- Breaks stony clay ahead of a ditching bucket's base edge. Two per bucket, 3,000 a year.
- Datum: nose of the base edge, at its underside; y back, z up.
- Base edge: top at z = 15, bevelled from z = 4 at the nose to full height at y = 15. The underside is milled to z = 0.5 as far as y = 25.
- Two M12 bolts, class 10.9, stand up through it at y = 23 and 68 and end at z = 42. Their sunk heads are 24 mm across.
- Nuts: 19 mm across flats, 12 mm high, turned by an ordinary socket from above. A driver changes the tooth on site.
- Room: 36 mm each side of the tooth's middle.
- Load on the tip: 10 kN, 45° back and down, or 7 kN the opposite way; no yield at 1.5 times.

A worn tooth must slide off and a new one on without fitting, yet sit firmly. The tooth is a fork, 14.9 mm high over the 14.5 mm nose. A 31 mm wide web inside it seats on the bevel and takes the thrust. The bolt slots are 15 mm long, so the web seats before the bolts stop it.

With the tip 111 mm ahead of the nose, 10 kN gives about 970 N·m about the web. The rear bolt, 60 mm behind, could hold that alone with 16 kN, well under an M12's clamping force.

The strap is 12 mm thick under the nuts, in a 28 mm wide seat that takes the socket. The lower lip is notched round the front bolt's head.

Investment casting forms all this without machining. 42CrMo4 is hardened to 50 to 52 HRC for wear, at some cost in toughness, so the fork's inner corners are rounded to 2 mm or more. The one at y = 15, where the web's ramp meets the strap's underside, lies 0.5 mm ahead of the front slot, and the reversed load pulls it open. A plain fillet there would foul the base edge's sharp top corner, so the 2 mm radius is a groove across the tooth, sunk 0.4 mm into the strap. It clears that corner by 0.3 mm and leaves the strap 11.6 mm thick there. Hollowed flanks save steel and leave a 22 mm rib. The reversed load needs a test at the front slot.

The model, in FreeCAD:

```python
"""Tooth. A cast chisel point with fluted flanks and a fork. The strap is bolted onto the base edge; the web takes thrust and digging load, the bolts a push from below."""

import FreeCAD as App
import Part
from FreeCAD import Vector
from math import cos, radians, sin, tan

EDGE_L = 120
EDGE_T = 15
BEVEL_L = 15
BEVEL_LAND = 4
BOLT_Y, BOLT_PITCH = 23, 45  # tooth face: two M12 bolts at 45 mm centres
BOLT_HOLE = 13
LIP_SEAT = 0.5
TOOTH_W, TIP_W, STRAP_END_W, STRAP_END_R = 45, 41, 36, 17
TIP_Y, TIP_T, TIP_CORNER_R, STRAP_END_Y, STRAP_END_Z = -111, 7, 3, 89, 26
TOOTH_SWEEP, TOOTH_SWEEP_R = (-78, -2), 130  # the hollow run of the top face
TOOTH_CREST, STRAP_CROWN = (5, 35.5), (35, 34)
STRAP_TAPER_Y, STRAP_TAPER_R = 20, 170
TOOTH_EDGE_R, ROOT_R = 1.5, 2
FORK_Y, FORK_H = -14, 8
WEB_W, WEB_Y, WEB_H, WEB_R = 31, -6, 5.5, 2.5  # a web in the middle of the fork seats on the base edge's bevel
FORK_PLAY = 0.4  # over the lip, so that every tooth slides on as cast and hardened
LIP_T = 12
LIP_END_Y, LIP_LEAD, LIP_NOTCH = 21, 1.5, 26  # the lip has a lead-in, and is notched round the front bolt's head
SLOT_L = 15  # the bolt holes are long, so that the web comes home first
RELIEF_Y, RELIEF_DEPTH = 15.5, 0.4  # a groove of ROOT_R rounds the corner behind the web's ramp, clear of the base edge's sharp one
SEAT_Z, SEAT_W, SEAT_Y = 27, 28, 5  # takes a 19 mm socket
FLUTE_ROWS = [(-12, 23, 22), (-16, 14, 14), (-25, 11, 8.5), (-40, 11, 3.5), (-55, 11, -1), (-70, 12, -4), (-82, 16, -5), (-93, 22, -4)]  # y, wall, floor
FLUTE_R, FLUTE_DRAFT = 5, 10
BEVEL_SLOPE = (EDGE_T - BEVEL_LAND) / BEVEL_L


def prism(points, x, length):
    """A closed (y, z) outline, extruded along X from x."""
    outline = Part.makePolygon([Vector(x, y, z) for y, z in points + points[:1]])
    return Part.Face(outline).extrude(Vector(length, 0, 0))


def slot(y, z, length, width, height):
    """An upright slot, long in Y, centred on (0, y) and standing on z."""
    r = width / 2
    half = length / 2 - r
    a, b = Vector(r, y - half, z), Vector(r, y + half, z)
    c, d = Vector(-r, y + half, z), Vector(-r, y - half, z)
    outline = Part.Wire([
        Part.LineSegment(a, b).toShape(),
        Part.Arc(b, Vector(0, y + half + r, z), c).toShape(),
        Part.LineSegment(c, d).toShape(),
        Part.Arc(d, Vector(0, y - half - r, z), a).toShape(),
    ])
    return Part.Face(outline).extrude(Vector(0, 0, height))


def rounded_outline(corners, z):
    """A closed outline at height z through (x, y, radius) corners, each rounded to its radius."""
    points = [Vector(x, y, z) for x, y, _ in corners]
    arcs = []
    for i, (_, _, r) in enumerate(corners):
        corner = points[i]
        back = (points[i - 1] - corner).normalize()
        ahead = (points[(i + 1) % len(points)] - corner).normalize()
        half = back.getAngle(ahead) / 2
        inward = (back + ahead).normalize()
        arcs.append((corner + back * (r / tan(half)), corner + inward * (r / sin(half) - r), corner + ahead * (r / tan(half))))
    edges = []
    for i, (start, middle, end) in enumerate(arcs):
        edges.append(Part.LineSegment(arcs[i - 1][2], start).toShape())
        edges.append(Part.Arc(start, middle, end).toShape())
    return Part.Wire(edges)


def fork_room():
    """The room between and behind the tooth's strap and lip: close on the bevel in the middle, and open to the fork's root at each side."""
    lip_z, ramp_y = LIP_SEAT - FORK_PLAY, (WEB_H - BEVEL_LAND) / BEVEL_SLOPE
    side = prism([(FORK_Y, lip_z), (BEVEL_L, lip_z), (BEVEL_L, EDGE_T), (FORK_Y, FORK_H)], WEB_W / 2, TOOTH_W)
    side = side.makeFillet(ROOT_R, [e for e in side.Edges if e.CenterOfMass.x < TOOTH_W and e.CenterOfMass.y < BEVEL_L - 1])
    room = prism(
        [(WEB_Y, lip_z), (LIP_END_Y - LIP_LEAD, lip_z), (LIP_END_Y, lip_z - LIP_LEAD), (LIP_END_Y, -LIP_T), (EDGE_L, -LIP_T),
         (EDGE_L, EDGE_T), (BEVEL_L, EDGE_T), (ramp_y, WEB_H), (WEB_Y, WEB_H)],
        -TOOTH_W, 2 * TOOTH_W)
    room = room.makeFillet(WEB_R, [e for e in room.Edges if abs(e.CenterOfMass.x) < 1 and e.CenterOfMass.y < WEB_Y + 1])
    return room.multiFuse([side, side.mirror(Vector(0, 0, 0), Vector(1, 0, 0))]).removeSplitter()


lean = TOOTH_W * tan(radians(FLUTE_DRAFT))
half_turn = radians(90 - FLUTE_DRAFT) / 2
run = FLUTE_R * tan(half_turn)  # from the flute's corner to the ends of its fillet
sections = []
for y, wall, floor in FLUTE_ROWS:
    start = Vector(TOOTH_W, y, floor)
    wall_end = Vector(wall - run * sin(radians(FLUTE_DRAFT)), y, floor + run * cos(radians(FLUTE_DRAFT)))
    arc_mid = Vector(wall + run - FLUTE_R * sin(half_turn), y, floor + FLUTE_R - FLUTE_R * cos(half_turn))
    floor_end = Vector(wall + run, y, floor)
    top_out, top_in = Vector(TOOTH_W, y, floor + TOOTH_W), Vector(wall - lean, y, floor + TOOTH_W)
    sections.append(Part.Wire([
        Part.LineSegment(start, top_out).toShape(),
        Part.LineSegment(top_out, top_in).toShape(),
        Part.LineSegment(top_in, wall_end).toShape(),
        Part.Arc(wall_end, arc_mid, floor_end).toShape(),
        Part.LineSegment(floor_end, start).toShape(),
    ]))
flute = Part.makeLoft(sections, True, False, False, 8)

seat = slot(SEAT_Y + STRAP_END_Y, SEAT_Z, 2 * STRAP_END_Y, SEAT_W, TOOTH_W)
seat = seat.makeFillet(ROOT_R, [e for e in seat.Edges if e.CenterOfMass.z < SEAT_Z + 1])

tip, tail = (TIP_Y, TIP_T - LIP_T), (STRAP_END_Y + 1, STRAP_END_Z)
plan = rounded_outline([
    (-TIP_W / 2, TIP_Y, TIP_CORNER_R),
    (TIP_W / 2, TIP_Y, TIP_CORNER_R),
    (TOOTH_W / 2, STRAP_TAPER_Y, STRAP_TAPER_R),
    (STRAP_END_W / 2, STRAP_END_Y, STRAP_END_R),
    (-STRAP_END_W / 2, STRAP_END_Y, STRAP_END_R),
    (-TOOTH_W / 2, STRAP_TAPER_Y, STRAP_TAPER_R),
], -LIP_T)

straights = Part.makePolygon([
    Vector(-TOOTH_W, y, z)
    for y, z in [tail, (tail[0], -LIP_T), (TIP_Y, -LIP_T), tip, TOOTH_SWEEP, TOOTH_CREST]
])
crown = Part.Arc(Vector(-TOOTH_W, *TOOTH_CREST), Vector(-TOOTH_W, *STRAP_CROWN), Vector(-TOOTH_W, *tail)).toShape()
profile = Part.Face(Part.Wire(straights.Edges + [crown])).extrude(Vector(2 * TOOTH_W, 0, 0))
sweep = Vector(0, *TOOTH_SWEEP)
profile = profile.makeFillet(TOOTH_SWEEP_R, [e for e in profile.Edges if e.CenterOfMass.distanceToPoint(sweep) < 0.01])

tooth = Part.Face(plan).extrude(Vector(0, 0, 2 * TOOTH_W)).common(profile)
rim = [
    e for e in tooth.Edges
    if abs(e.tangentAt(e.FirstParameter).z) < 0.9
    and (abs(e.CenterOfMass.x) > 1 or not TIP_Y + 1 < e.CenterOfMass.y < STRAP_END_Y - 1)
]
tooth = tooth.makeFillet(TOOTH_EDGE_R, rim)
tooth = tooth.cut(flute).cut(flute.mirror(Vector(0, 0, 0), Vector(1, 0, 0))).cut(seat).cut(fork_room())

bolt_slots = [slot(y, EDGE_T, SLOT_L, BOLT_HOLE, SEAT_Z - EDGE_T) for y in (BOLT_Y, BOLT_Y + BOLT_PITCH)]
notch = Part.makeCylinder(LIP_NOTCH / 2, LIP_T + LIP_SEAT, Vector(0, BOLT_Y, -LIP_T))

relief = Part.makeCylinder(ROOT_R, 2 * TOOTH_W, Vector(-TOOTH_W, RELIEF_Y, EDGE_T + RELIEF_DEPTH - ROOT_R), Vector(1, 0, 0))

result = tooth.cut(bolt_slots[0]).cut(bolt_slots[1]).cut(notch).cut(relief)
Part.show(result)
```
